Between a centrifuge's bowl and the housing above it, this part keeps spilled samples and chamber air away from the electrics. It lies on the bowl's level flange, which is flat from 240 to 247 mm across; a rib of the housing, 242.2 to 245.4 mm across, ends 2 mm above the flange all the way round. The joint is closed once, by hand, with four M4 studs outside the ring, and meets water and 70% ethanol at 5 to 40 °C; 3,000 are needed a year.

The seal must fill a 2 mm gap under a narrow rib, with only four studs to close it. That calls for something much softer than solid rubber, so I use closed-cell EPDM foam: it yields easily, and its closed cells don't soak up a spill.

The ring is 3 mm thick when free. The rib squeezes it by 1 mm, a third of its thickness, which leaves some squeeze where flange or rib is slightly uneven.

It is 247 mm across outside, level with the flange's edge, and 239 mm inside. This 4 mm band reaches 1.6 mm inside the rib and 0.8 mm outside it, so the rib still lands on foam if the ring is laid a little off centre. A flat ring is die cut from sheet in one stroke. The sheet is self-adhesive, so the ring stays in place while bowl and housing are put together.

The model, in build123d:

```python
"""Bowl seal."""

from build123d import *

FLANGE_R = 123.5
SEAL_T = 3


def turned(*points):
    """A solid of revolution about z through (r, z), or (r, z, corner radius)."""
    with BuildPart() as part:
        with BuildSketch(Plane.XZ) as section:
            Polygon(*[p[:2] for p in points], align=None)
            for r, z, radius in (p for p in points if len(p) == 3):
                fillet(section.vertices().sort_by_distance((r, z))[0], radius)
        revolve(axis=Axis.Z)
    return part.part


d = 2 * FLANGE_R
bore = 2 * FLANGE_R - 8
height = SEAL_T

result = turned((bore / 2, 0), (d / 2, 0), (d / 2, height), (bore / 2, height))
```
